A robot's wrist swings ±140° in a fork, and this part both drives it and carries it on one side. From the wrist's aluminium face, which has an 18 mm centring bore, six M5 threads 10 deep on a 28 mm circle and two 4 mm dowel holes between them, come a seal for 42 mm at 1.5 to 5.5, a 45 × 58 bearing at 5.5 to 12.5, and a driving pinion of 17 teeth, module 1.5, at 13.5 to 26.5 with its axis 51 mm away; another wheel sweeps across the part's end from 26.5 on. It passes 31 N·m, 45 at the peak, in grease. Play in this mesh shows at the gripper, and the shop can't grind teeth; 1,500 a year.

Gear, bearing seat and seal track are one piece, so no joint between them adds runout or play. The 51 mm centre distance gives 51 teeth.

Quenching would distort the teeth, and they couldn't be ground true again. So I take 42CrMo4 tempered as bar, grind the spigot, seal track and bearing seat, and hob the teeth last, located on the bearing seat. The price is a softer flank than a case-hardened one.

An 18 mm spigot centres the part on the wrist and two dowels clock it. The torque goes through friction: six M5 at 6 kN each, 0.15 and a 14 mm radius hold 76 N·m, against 45.

The screw heads sit in 10.5 mm deep counterbores, clear of the wheel that passes 1 mm off the end face. That depth also lets an M5×25 fill the 10 mm thread. A 30° cone from 38 to 42 mm leads the shaft into the seal.

The part in CadQuery (millimetres):

```python
"""J5 output gear. z counts from the middle of the fork; the wrist's face lies at z = 41.5."""

from math import acos, cos, degrees, pi, radians, sin, tan
import cadquery as cq

CLEAR = {3: 3.4, 4: 4.5, 5: 5.5, 6: 6.6, 8: 9, 10: 11, 12: 13, 16: 18}
DRILL_POINT = 140
OUTPUT_PLAY = 0.015
SEAL_LEAD = 30  # degrees; each seal goes on over a cone that starts 4 under its shaft (ISO 6194)
J5_BEARING = (45, 58, 7)
J5_SEAL = (42, 52, 4)
FORK_OUTER = 54
HUB_FACE = 41.5
J5_JOURNAL = J5_BEARING[0] + 0.008
LEAD = 0.3  # chamfer on each outer corner

MODULE, TEETH = 1.5, 51
GEAR_START, GEAR_END = 56, 67
PITCH_R = MODULE * TEETH / 2
TIP_R = MODULE * (TEETH + 2) / 2


def polar(r, angle):
    return r * cos(radians(angle)), r * sin(radians(angle))


def turned_blank():
    start = HUB_FACE - 3
    spigot, seal, journal, collar = 18 / 2, J5_SEAL[0] / 2, J5_JOURNAL / 2, 49 / 2
    pilot = seal - 2  # where the seal's cone starts
    seal_end = FORK_OUTER - J5_BEARING[2]
    line = [
        (0, start),
        (spigot - LEAD, start),
        (spigot, start + LEAD),
        (spigot, HUB_FACE),
        (pilot, HUB_FACE),
        (seal, HUB_FACE + (seal - pilot) / tan(radians(SEAL_LEAD))),
        (seal, seal_end),
        (journal - LEAD, seal_end),
        (journal, seal_end + LEAD),
        (journal, FORK_OUTER),
        (collar - LEAD, FORK_OUTER),
        (collar, FORK_OUTER + LEAD),
        (collar, GEAR_START),
        (TIP_R - LEAD, GEAR_START),
        (TIP_R, GEAR_START + LEAD),
        (TIP_R, GEAR_END - LEAD),
        (TIP_R - LEAD, GEAR_END),
        (0, GEAR_END),
    ]
    return cq.Workplane("XZ").polyline(line).close().revolve(360, (0, 0, 0), (0, 1, 0))


def dowel_hole(d, depth):
    """A reamed hole, with the drill that goes ahead of it."""
    r, core, deep = d / 2, (d - 0.2) / 2, depth + 1
    point = deep + core / tan(radians(DRILL_POINT / 2))
    return (
        cq.Workplane("XZ", origin=(0, 14, HUB_FACE))
        .polyline([(0, 0), (r, 0), (r, depth), (core, depth), (core, deep), (0, point)])
        .close()
        .revolve(360, (0, 0, 0), (0, 1, 0))
    )


def tooth_gaps():
    """The gaps of a 20 degree involute wheel; a tooth stands on +x."""
    base, root, tip = PITCH_R * cos(radians(20)), PITCH_R - 1.25 * MODULE, TIP_R + MODULE / 5

    def half_tooth(r):
        pressure = acos(min(base / r, 1))
        return degrees((pi * MODULE / 2 - OUTPUT_PLAY) / (2 * PITCH_R) + tan(radians(20)) - radians(20) - tan(pressure) + pressure)

    radii = (root, (root + tip) / 2, tip)
    right = [polar(r, half_tooth(r)) for r in radii]
    left = [polar(r, 360 / TEETH - half_tooth(r)) for r in radii]
    gap = (
        cq.Workplane("XY", origin=(0, 0, GEAR_START))
        .moveTo(*right[0])
        .threePointArc(right[1], right[2])
        .lineTo(*left[2])
        .threePointArc(left[1], left[0])
        .close()
        .extrude(GEAR_END - GEAR_START)
        .val()
    )
    return cq.Workplane("XY").polarArray(0, 0, 360, TEETH).eachpoint(lambda loc: gap.moved(loc))


dowel = dowel_hole(4, 6)

result = (
    turned_blank()
    .faces(">Z")
    .workplane()
    .polarArray(14, 0, 360, 6)
    .cboreHole(CLEAR[5], 10, 10.5)
    .cut(dowel)
    .cut(dowel.mirror("XZ"))
    .cut(tooth_gaps())
)
```
